- Body of a 60 mm servo motor: holds stator, front bearing and shaft seal, and leads 70 W to the machine.
- Datum: motor axis and mounting face; depths run behind it.
- Machine: 60 mm square flange, pilot 50 h6 × 3, four M5 bolts on a 70 mm circle, heads 8.5 mm wide behind it.
- Steel stator stack: 56.06 mm diameter, from 22 to 54 deep. Its insulator reaches to 15 deep, with a 3.1 mm clocking notch at the bottom. Resin surrounds it.
- Bearing 35 × 11, from 2.5 to 13.5 deep; seal 26 × 4, flush with the pilot.
- Rear shield: 55.97 mm spigot, at 65 deep; M3 screws at 60°, 150°, 240° and 330° on a 62 mm circle. A 2 mm dowel at 301.4° on a 62.1 mm circle clocks it.
- Power outlet: seat 25.4 × 21, 32 above the axis, at the rear edge; four M2 screws, 21 × 16.4 apart. Three 1.5 mm phase cores enter the motor through the seat, 60.9 deep, and an M3 screw in it earths the body.
- Loads: 4.46 N·m; 342 N radial and 145 N axial at the bearing. About 105 °C.
- 50,000 a year.

The body has to fit a 56 mm stator into 60 mm and carry its heat to the flange, so flange and barrel are one A380 die casting. Four slides form the sides, which therefore need no taper. The corners are recessed for the bolt heads, and the wall is 2 mm at the flats.

The bore is 56 mm, so the stack sits with 0.06 mm of shrink. Heat loosens that fit, so six ribs in the well round the bearing hub give the resin something to grip. A seventh, taller rib enters the insulator's notch and clocks the stator.

The bearing seat has a shoulder in front and a circlip groove behind. The flange's corners are turned to 80.6 mm in one pass with the pilot. They then hold the casting while bearing seat and stator bore are turned, so that these run true to the pilot. Pockets in the pilot's face thin the metal round the seal.

The part in build123d (millimetres):

```python
"""Housing. z runs from the mounting face toward the load, so depths are negative; y points up."""

import functools
import math
from build123d import *

FRAME = 60
FLANGE_T = 6
FLANGE_CORNER, FLANGE_D = 2.4, 80.6  # the corners are cast with stock, and turned with the pilot
EDGE = 0.5  # chamfer of turned edges and lead-ins
BOLT_CIRCLE, BOLT_HOLE = 70, 5.5  # for M5
PILOT_D, PILOT_H = 49.99, 3
HOUSING_L = 65
LOBE_W, LOBE_DRAFT, LOBE_R, RECESS_R = 39, 2, 1.5, 5.5  # four flat lobes, with a recess for a bolt at each corner
RELIEF_W, RELIEF_D, RELIEF_AT = 2, 30, 44.7  # bolt seats behind the ears: width, and the cutter's size and distance from the axis
PAD_W, PAD_L, SEAT_Y = 25.4, 21, 32  # the power outlet's pad, and the height of its seat above the axis
LEAD_SLOT_W, LEAD_SLOT_L, LEAD_SLOT_Z, LEAD_SLOT_DRAFT = 9.4, 4.2, -6.2, 4  # for the phase cores, from the middle of the pad
EARTH_X, EARTH_Z = -2.4, 1  # the earth screw, tapped through the pad under the outlet; from the middle of the pad
STOCK, FRONT_STOCK, CAST_R = 0.4, 0.8, 0.6  # left on the castings for machining, and the least radius of their corners
CORE_R, CORE_DRAFT, WELL_Z = 27.7, 0.9, -4.5  # the cast bore, and the floor of the well round the hub
HUB_R, HUB_END, END_TURN_D = 20.3, -16.3, 54.8  # the hub, and the bore that clears the front insulator
RIBS, RIB_T, RIB_END = 6, 2.4, -12
KEY_RIB_ANGLE, KEY_RIB_W, KEY_RIB_FROM = 270, 4.4, 24.3  # a taller rib clocks the stator by a notch in its front insulator
PILOT_POCKET_R, PILOT_POCKET_FLOOR = (15.8, 22), -0.8
SCREW_CIRCLE, SCREW_ANGLE = 62, 60  # the rear shield's four screws stand in a pinwheel, one in each lobe
M3 = 3
M3_DRILL = 2.5
M2 = 2
M2_DRILL = 1.6
SHIELD_TAP_L, SHIELD_DRILL_L = 8, 10
OUTLET_TAP_L, OUTLET_DRILL_L = 3.6, 4.3
DOWEL_D = 2
DOWEL_IN = 3.6
DOWEL_DRILL = 1.8
DOWEL_DRILL_L = 4.3
SHIELD_DOWEL = (16.2, -26.5)
FRONT_BEARING, FRONT_BEARING_Z = (15, 35, 11, 21.4), -13.5
BOND_FIT = 0.02
BORE_GROOVE_D = 37
BORE_GROOVE_W = 1.6
SEAL_OD = 26
SEAL_Z = -1
SEAL_STOP_D = 24
STATOR_D = 56
STACK_FRONT = -22
BLOCK_X = -10  # for the rear shield's outline only; the housing doesn't use it
POWER_OUTLET_AT = (0, SEAT_Y, -HOUSING_L + PAD_L / 2)
POWER_SCREWS = (21, 16.4)
TOP = (Align.CENTER, Align.CENTER, Align.MAX)


def slope(degrees):
    return math.tan(math.radians(degrees))


def polar(radius, degrees):
    return radius * math.cos(math.radians(degrees)), radius * math.sin(math.radians(degrees))


def level(y):
    """A sketch plane at height y that faces up; its second axis runs along -z."""
    return Plane((0, y, 0), x_dir=(1, 0, 0), z_dir=(0, 1, 0))


def section(*points):
    """A half section from (radius, z) or (radius, z, corner radius), ready to revolve about z."""
    with BuildSketch() as sketch:
        Polygon(*[p[:2] for p in points], align=None)
        for p in points:
            if len(p) > 2:
                fillet(sketch.vertices().sort_by_distance((p[0], p[1], 0))[0], p[2])
    return Plane.XZ * sketch.sketch


def drafted(sketch, start, end, angle, radius=0.0):
    """An outline carried along z from start to end, its sides leaning in by angle, and its far edges rounded."""
    way = (0, 0, 1 if end > start else -1)
    with BuildPart(mode=Mode.PRIVATE) as prism:
        extrude(Plane.XY.offset(start) * sketch, amount=abs(end - start), dir=way)
        draft([f for f in prism.faces() if abs(f.normal_at().Z) < 0.5], Plane((0, 0, start), z_dir=way), angle)
        if radius:
            fillet(prism.faces().sort_by(Axis((0, 0, 0), way))[-1].edges(), radius)
    return prism.part


@functools.cache
def tapped_hole(thread, thread_l, drill, drill_l):
    """A blind tapped or reamed hole from z = 0 down, with the drill's 140 degree point."""
    with BuildPart(mode=Mode.PRIVATE) as hole:
        revolve(section((0, 1), (thread / 2, 1), (thread / 2, -thread_l), (drill / 2, -thread_l), (drill / 2, -drill_l), (0, -drill_l - drill / 2 * slope(20))), Axis.Z)
    return hole.part


SHIELD_SCREWS = [polar(SCREW_CIRCLE / 2, SCREW_ANGLE + 90 * k) for k in range(4)]
EARTH = (EARTH_X, SEAT_Y, POWER_OUTLET_AT[2] + EARTH_Z)


def outlet_screws(at, pitch):
    """Where an outlet's four screws enter its seat."""
    return [(at[0] + i * pitch[0] / 2, at[1], at[2] + k * pitch[1] / 2) for i in (-1, 1) for k in (-1, 1)]


def lobed_outline(block_top=None):
    """The body's section. block_top fills one top recess up to that height, for the rear shield; the housing leaves it out."""
    half, lobe = FRAME / 2, LOBE_W / 2
    root = (lobe + half * slope(LOBE_DRAFT)) / (1 + slope(LOBE_DRAFT))
    corners = [[(half, lobe, LOBE_R), (root, root, RECESS_R), (lobe, half, LOBE_R)]]
    for _ in range(3):
        corners.append([(-y, x, r) for x, y, r in corners[-1]])
    if block_top:
        corners[1] = [(BLOCK_X, half, 1), (BLOCK_X, block_top, 0.8), (-half, block_top, 1.2)]
    points = [p for corner in corners for p in corner]
    with BuildSketch() as outline:
        Polygon(*[p[:2] for p in points], align=None)
        for x, y, r in points:
            fillet(outline.vertices().sort_by_distance((x, y, 0))[0], r)
    return outline.sketch


def core_radius(z):
    return CORE_R - (z + HOUSING_L + STOCK) * slope(CORE_DRAFT)


def lead_slot(top, bottom, inset=0.0):
    """The tapered slot for the phase cores, between two heights above the outlet's seat."""
    grown = top * slope(LEAD_SLOT_DRAFT) - inset
    with BuildPart(mode=Mode.PRIVATE) as slot:
        with BuildSketch(level(top)):
            with Locations((0, -LEAD_SLOT_Z)):
                RectangleRounded(LEAD_SLOT_W + 2 * grown, LEAD_SLOT_L + 2 * grown, 1.6 + grown)
        extrude(amount=top - bottom, dir=(0, -1, 0), taper=LEAD_SLOT_DRAFT)
    return slot.part


def cast_pilot(d, high):
    """A pilot on a casting's front face, with its stock, draft and root radius."""
    r = d / 2 + STOCK
    with BuildPart(mode=Mode.PRIVATE) as pilot:
        revolve(section((0, 0), (r + 1, 0), (r + 1, FRONT_STOCK), (r + 0.15, FRONT_STOCK, CAST_R), (r, high + STOCK), (0, high + STOCK)), Axis.Z)
    return pilot.part


@functools.cache
def housing_casting():
    """The housing as it leaves the die: four slides form the sides, so these need no taper."""
    rear, seat_z = -HOUSING_L - STOCK, FRONT_BEARING_Z + FRONT_BEARING[2]
    with BuildPart() as casting:
        with BuildSketch(Plane.XY.offset(FRONT_STOCK)) as flange:
            Rectangle(FRAME, FRAME)
            chamfer(flange.vertices(), FLANGE_CORNER)
            fillet(flange.vertices(), 1.5)
        extrude(amount=-FRONT_STOCK - FLANGE_T - RELIEF_W)
        chamfer(casting.faces().sort_by(Axis.Z)[-1].edges(), FRONT_STOCK + EDGE)
        # the back of the ears slopes, so that the slides come free
        revolve(section((26, -FLANGE_T - 1.4), (44, -FLANGE_T - 0.2), (44, -FLANGE_T - 3), (26, -FLANGE_T - 3)), Axis.Z, mode=Mode.SUBTRACT)
        extrude(Plane.XY.offset(rear) * lobed_outline(), amount=-rear - FLANGE_T + 1, dir=(0, 0, 1))
        add(cast_pilot(PILOT_D, PILOT_H))
        # pad of the power outlet
        with BuildSketch(level(FRAME / 2)):
            with Locations((0, -rear - (PAD_L + STOCK) / 2 + 2)):
                RectangleRounded(PAD_W, PAD_L + STOCK + 4, 2)
        extrude(amount=SEAT_Y + STOCK - FRAME / 2, taper=4)
        split(bisect_by=Plane.XY.offset(rear), keep=Keep.TOP)
        # stator room, the well round the bearing hub, and the cored seats of bearing and seal
        bearing_r, seal_r, stop_r = FRONT_BEARING[1] / 2, SEAL_OD / 2, SEAL_STOP_D / 2
        revolve(section((0, rear), (CORE_R, rear), (core_radius(WELL_Z), WELL_Z, 1.2), (HUB_R + 0.6, WELL_Z, 1.2), (HUB_R, HUB_END - STOCK, 1),
                        (bearing_r - 0.25, HUB_END - STOCK), (bearing_r - 0.9, seat_z - STOCK, CAST_R), (stop_r - STOCK, seat_z - STOCK), (stop_r - STOCK - 0.1, SEAL_Z + STOCK),
                        (seal_r - 0.65, SEAL_Z + STOCK, CAST_R), (seal_r - 0.25, PILOT_H + STOCK), (0, PILOT_H + STOCK)), Axis.Z, mode=Mode.SUBTRACT)
        with BuildSketch(Plane.XY.offset(WELL_Z + 0.5)):
            with PolarLocations((HUB_R + CORE_R) / 2 - 0.2, RIBS):
                Rectangle(CORE_R - HUB_R + 1, RIB_T)
        extrude(amount=WELL_Z + 0.5 - RIB_END, dir=(0, 0, -1), taper=3.5)
        with BuildSketch(Plane.XY.offset(WELL_Z + 0.5)):
            with PolarLocations(KEY_RIB_FROM, 1, KEY_RIB_ANGLE):
                Rectangle(4, KEY_RIB_W, align=(Align.MIN, Align.CENTER))
        extrude(amount=WELL_Z + 0.5 - HUB_END + STOCK, dir=(0, 0, -1), taper=3.5)
        # pockets between the ribs of the pilot
        with BuildSketch(mode=Mode.PRIVATE) as pockets:
            Circle(PILOT_POCKET_R[1])
            Circle(PILOT_POCKET_R[0], mode=Mode.SUBTRACT)
            with PolarLocations(sum(PILOT_POCKET_R) / 2, RIBS):
                Rectangle(10, RIB_T, mode=Mode.SUBTRACT)
            fillet(pockets.vertices(), 1.8)
        for pocket in pockets.faces():
            add(drafted(pocket, PILOT_H + STOCK, PILOT_POCKET_FLOOR, 5, 0.9), mode=Mode.SUBTRACT)
        with Locations(POWER_OUTLET_AT):
            add(lead_slot(STOCK, -6.6), mode=Mode.SUBTRACT)
    return casting.part


@functools.cache
def make_housing():
    bore, bearing_r, seat_z = STATOR_D / 2, (FRONT_BEARING[1] + BOND_FIT) / 2, FRONT_BEARING_Z + FRONT_BEARING[2]
    groove_r, groove_z, seal_r, pilot_r, corner_r = BORE_GROOVE_D / 2, FRONT_BEARING_Z - BORE_GROOVE_W, SEAL_OD / 2, PILOT_D / 2, FLANGE_D / 2
    casting = housing_casting()
    with BuildPart() as housing:
        add(casting)
        # turned from the front: mounting face, pilot, the flange's corners and the seal seat
        revolve(section((0, SEAL_Z), (seal_r, SEAL_Z), (seal_r, PILOT_H - EDGE), (seal_r + 0.2, PILOT_H), (pilot_r - EDGE, PILOT_H), (pilot_r, PILOT_H - EDGE), (pilot_r, 0),
                        (corner_r - EDGE, 0), (corner_r, -EDGE), (corner_r, -FLANGE_T - RELIEF_W), (FRAME, -FLANGE_T - RELIEF_W), (FRAME, PILOT_H + 1), (0, PILOT_H + 1)), Axis.Z, mode=Mode.SUBTRACT)
        # turned from the rear: face, stator bore, the hub's end, on which the potting mandrel seals, bearing seat and circlip groove
        revolve(section((0, -HOUSING_L - 1), (FRAME, -HOUSING_L - 1), (FRAME, -HOUSING_L), (bore + 0.2, -HOUSING_L), (bore, -HOUSING_L + 0.4), (bore, STACK_FRONT),
                        (END_TURN_D / 2, STACK_FRONT), (END_TURN_D / 2, HUB_END), (bearing_r + 0.3, HUB_END), (bearing_r, HUB_END + 0.3), (bearing_r, groove_z), (groove_r, groove_z), (groove_r, FRONT_BEARING_Z),
                        (bearing_r, FRONT_BEARING_Z), (bearing_r, seat_z), (SEAL_STOP_D / 2, seat_z), (SEAL_STOP_D / 2, 0), (0, 0)), Axis.Z, mode=Mode.SUBTRACT)
        with Locations((0, 0, -FLANGE_T)):
            with PolarLocations(RELIEF_AT, 4, 45):
                Cylinder(RELIEF_D / 2, RELIEF_W, align=TOP, mode=Mode.SUBTRACT)
        with PolarLocations(BOLT_CIRCLE / 2, 4, 45):
            Cylinder(BOLT_HOLE / 2, FLANGE_T + 1, align=TOP, mode=Mode.SUBTRACT)
        with Locations((0, SEAT_Y + 1, POWER_OUTLET_AT[2])):
            Box(PAD_W + 2, 2, PAD_L + 2, mode=Mode.SUBTRACT)
        with Locations(*[Location((x, y, -HOUSING_L), (180, 0, 0)) for x, y in SHIELD_SCREWS]):
            add(tapped_hole(M3, SHIELD_TAP_L, M3_DRILL, SHIELD_DRILL_L), mode=Mode.SUBTRACT)
        with Locations(*[Location(p, (-90, 0, 0)) for p in outlet_screws(POWER_OUTLET_AT, POWER_SCREWS)]):
            add(tapped_hole(M2, OUTLET_TAP_L, M2_DRILL, OUTLET_DRILL_L), mode=Mode.SUBTRACT)
        with Locations(Location(EARTH, (-90, 0, 0))):
            Cylinder(M3 / 2, SEAT_Y - bore + 1, align=TOP, mode=Mode.SUBTRACT)
        with Locations(Location((*SHIELD_DOWEL, -HOUSING_L), (180, 0, 0))):
            add(tapped_hole(DOWEL_D, DOWEL_IN, DOWEL_DRILL, DOWEL_DRILL_L), mode=Mode.SUBTRACT)
    return housing.part


result = make_housing()
```
